In a vacuum stage that runs up to 180 °C, two steel ball bearings sit in an aluminium plate. Something must press their outer rings home and keep pressing when the plate has grown 0.04 mm more than they have.

- Datum: the plate's inner face. The bore is 26, and the nearer bearing starts 1 deep in it. Outer ring 21 to 26 across; inner ring up to 15.1, turning.
- The plate offers four M3 threads, 6 deep, at 26 x 26.
- A shaft collar of 14 turns in the middle.
- A rubber buffer, 32 across, rests on the outer side. Its bead needs a lip 17.4 inside and 0.8 thick, with room for 18.8 behind it.
- A guide's end cap can pass underneath, 18 below the axis.
- Thrust away from the plate: 1,500 N, peak 4,300 N.
- 200 a year.

A stiff ring would lose its grip as soon as the plate grew, so this one has to be a spring. It is a square flange, 35 wide and 2.5 thick, with a round nose that reaches 1.5 mm past it. The bearing lies 1 mm deep, which leaves 0.5 mm of air under the flange. Four countersunk M3 at the corners, at 1.1 N m each, bend it over the nose. With bare countersinks I estimate 5 kN over 0.12 mm of spring; growth of 0.04 leaves 3.3 kN, above the rated thrust but under the peak. A peak in the heat, 1 kN over the grip, would lift the rings some 0.02 mm off their seat.

So the countersinks get a dry film of molybdenum disulphide, which I take to lower the friction there from 0.16 to 0.10. For each kN of pull, a screw then needs 0.33 N m in its thread and 0.36 under its head, where a bare one needs 0.57. That gives 1.1 / 0.69 = 1.6 kN a screw and 6.4 kN in all, over 0.15 mm of spring. Growth takes 1.7 kN and leaves 4.7, which is 0.4 over the peak. The threads stay bare, for the epoxy that locks them. The margin is thin and hangs on friction, so the grip is to be tested; until it is, the drive must hold the thrust to 3 kN while the stage is hot.

Bending and ring pressure ask for hard steel: 420, sawn from square bar, turned, drilled and hardened, with the nose ground flat so that it loads the ring evenly. The film goes on last.

The nose is 25.6 outside and bears only on the outer ring. The bore of 19 clears the turning inner ring and stops at the 0.8 mm lip, behind which the buffer's bead snaps. Flush screw heads let the buffer lie flat.

The model, in build123d:

```python
"""Bearing retainer. Four screws, tightened crosswise to 1.1 N m, spring it over its nose: it keeps the two bearings pressed home as the plate grows with heat. z = 0 is the buffer's side, 3 mm off the plate's inner face; z runs toward the plate."""

from build123d import *

BREAK = 0.3  # chamfer on small and turned pieces
FLOATS = 0.03
CLEAR = {2.5: 2.9, 3: 3.4, 4: 4.5, 5: 5.5}  # ISO 273 medium
SUNK_D = 6.72
RETAINER_W, RETAINER_T, RETAINER_R = 35, 2.5, 1  # square flange
RETAINER_L, NOSE_D = 4, 25.6  # its nose bears on the outer ring and leaves the flange room to spring
RETAINER_PITCH = 26
RETAINER_SCREWS = [(i * RETAINER_PITCH / 2, j * RETAINER_PITCH / 2) for i in (-1, 1) for j in (-1, 1)]
CATCH_D = 17.4
CATCH_T = 0.8
FLOATING = (6, 10.2, 15, 19, 6)  # a 626 bearing elsewhere in the stage; its outside, 19, sets the bore here too
DOWN = (Align.CENTER, Align.CENTER, Align.MAX)
UNDER = Plane((0, 0, 0), (1, 0, 0), (0, 0, -1))  # the face at z = 0, seen from below


def outline(corners):
    """A sketch through corners (x, y) or (x, y, radius)."""
    with BuildSketch() as sketch:
        with BuildLine():
            Polyline([corner[:2] for corner in corners], close=True)
        make_face()
        for x, y, radius in (corner for corner in corners if len(corner) == 3):
            fillet(sketch.vertices().sort_by_distance((x, y, 0))[0], radius)
    return sketch.sketch


def holes(plane, points, d, depth):
    """Holes from a face into the piece."""
    with Locations(plane), Locations(*points):
        Cylinder(d / 2, depth, align=DOWN, mode=Mode.SUBTRACT)


def countersinks(plane, points, d):
    """90 degree countersinks of that diameter."""
    with Locations(plane), Locations(*points):
        Cone(0, d / 2, d / 2, align=DOWN, mode=Mode.SUBTRACT)


def turned(profile, mode=Mode.ADD):
    """A body of revolution about z, from points (diameter, z)."""
    revolve(Plane.XZ * outline([(d / 2, z) for d, z in profile]), Axis.Z, mode=mode)


NOSE = [(NOSE_D, 0), (NOSE_D, RETAINER_L - BREAK), (NOSE_D - 2 * BREAK, RETAINER_L)]


def catch_bore(end):
    """The bore, from the nose's end to the lip that holds the buffer."""
    bore = FLOATING[3] + FLOATS
    return [(bore + 2 * BREAK, end), (bore, end - BREAK), (bore, CATCH_T), (CATCH_D, CATCH_T)]


def catch_ring(profile):
    with BuildPart() as blank:
        turned([*profile, *catch_bore(profile[-1][1]), (CATCH_D, BREAK), (CATCH_D + 2 * BREAK, 0)])
    return blank.part


with BuildPart() as retainer:
    with BuildSketch():
        RectangleRounded(RETAINER_W, RETAINER_W, RETAINER_R)
        Circle(NOSE_D / 2, mode=Mode.SUBTRACT)
    extrude(amount=RETAINER_T)
    add(catch_ring(NOSE))
    holes(UNDER, RETAINER_SCREWS, CLEAR[3], RETAINER_T)
    countersinks(UNDER, RETAINER_SCREWS, SUNK_D)  # with a dry film, for more grip from the same torque

result = retainer.part
```
